- Job: hold twelve magnets against spinning forces in a small motor's rotor, and lead the flux from each magnet to the next.
- Datum: the ring's top face, which seats on a shoulder of the aluminium cap.
- Cap: a spigot of 17.02 mm h7 reaches 0.7 mm into the ring, then runs on as teeth for 1 mm. It has to centre the ring. The cap's rim will be turned to match the ring's outside.
- Magnets: 16.96 mm outside, 0.11 g each with their mass at 7.9 mm radius, from 0.7 to 4.7 mm below the datum, bonded in.
- Flux in the wall between magnets: about 4.3 µWb.
- Speed: 58,000 rpm.
- Room: 21 mm across; fixed parts start 6.2 mm below the datum. Mass at most 2 g.
- Wet grass and grit; 20,000 a year.

Flux asks for iron, so the ring is mild steel S235, turned from tube and nickel plated against rust. Bore, outside and top face are cut in one chucking to keep the wall even and the balance close.

The wall is 0.8 mm and the length 5 mm, which covers the magnets with 0.3 mm to spare below. That section of 4 mm² carries 4.3 µWb at 1.1 T. A 0.5 mm wall would run at 1.7 T, where mild steel is saturating. Filling the 21 mm of room would weigh 4.7 g; this ring weighs 1.8 g.

At 58,000 rpm the ring's own mass gives 23 MPa of hoop stress and the magnets 15 MPa.

The bore is 17 H7 before plating. Nickel closes it by 0.01 mm, so the spigot is at most 0.03 mm tight, and adhesive covers the loose end of the range. A 0.1 mm chamfer at the top leads the spigot in. The tight fit on a hot cap adds stress at that edge, which needs a test.

The model, in CadQuery:

```python
"""Flux ring. z = 0 is its underside; the datum, the top face that seats on the cap, is at z = RING_H."""

import cadquery as cq

BELL_D = 18.6
RING_H, RING_EDGE = 5, 0.1
RING_BORE = 17

ring = (
    cq.Workplane("XY")
    .circle(BELL_D / 2)
    .extrude(RING_H)
    .edges("%CIRCLE")
    .chamfer(RING_EDGE)
    .faces(">Z")
    .workplane(origin=(0, 0, RING_H))
    .hole(RING_BORE)
    .faces(">Z")
    .edges(cq.selectors.RadiusNthSelector(0))
    .chamfer(RING_EDGE)
)

result = ring
```
